Two upright gear shafts in a mixer each need a ring between the lower ball bearing and the parts stacked above it. The shaft is 20 mm in diameter there. From the bearing's upper face it is 3 mm to the stack. On one shaft the stack starts with a gear of 28 mm bore, chamfered to 29, and on the other with a tube of 25.2 mm inside and 30 mm outside diameter. The bearing's inner ring turns with the shaft and is 27 mm across; its outer ring stands still. The ring passes on up to 420 N along the shaft, in grease. With two in each machine, the yearly need is 3,000.

The two faces ask for different diameters. Above, the ring must reach well past the gear's 29 mm chamfer, so it is 34 mm across. Below, that diameter would rub on the bearing's standing outer ring. The first 1 mm is therefore turned down to 26 mm, inside the 27 mm of the inner ring, and the wide part stays 1 mm clear of the bearing.

The bore of 20.1 mm slips over the shaft. The same ring suits both stacks, so there is one piece to make and no way to mix them up.

It is turned from C45 bar. At 420 N the smaller face carries about 2 MPa, so it needs no hardening.

The model, in OpenSCAD:

```openscad
// Shaft ring.

$fn = 96;

abutment = 26; // of the 6004 bearings of layshaft and input shaft
low_seat = 28;
lower_z = low_seat + 3;

height = lower_z - low_seat;
edge = 0.2;
r_step = abutment / 2;
r_ring = 34 / 2;
r_bore = 20.1 / 2;

// Outline [r, z], stepped, to touch the inner ring only
outside = [
    [r_step - edge, 0],
    [r_step, edge],
    [r_step, 1],
    [r_ring - edge, 1],
    [r_ring, 1 + edge],
    [r_ring, height - edge],
    [r_ring - edge, height],
];

// Plain bore with chamfered mouths
inside = [
    [r_bore + edge, height],
    [r_bore, height - edge],
    [r_bore, edge],
    [r_bore + edge, 0],
];

rotate_extrude()
    polygon(concat(outside, inside));
```
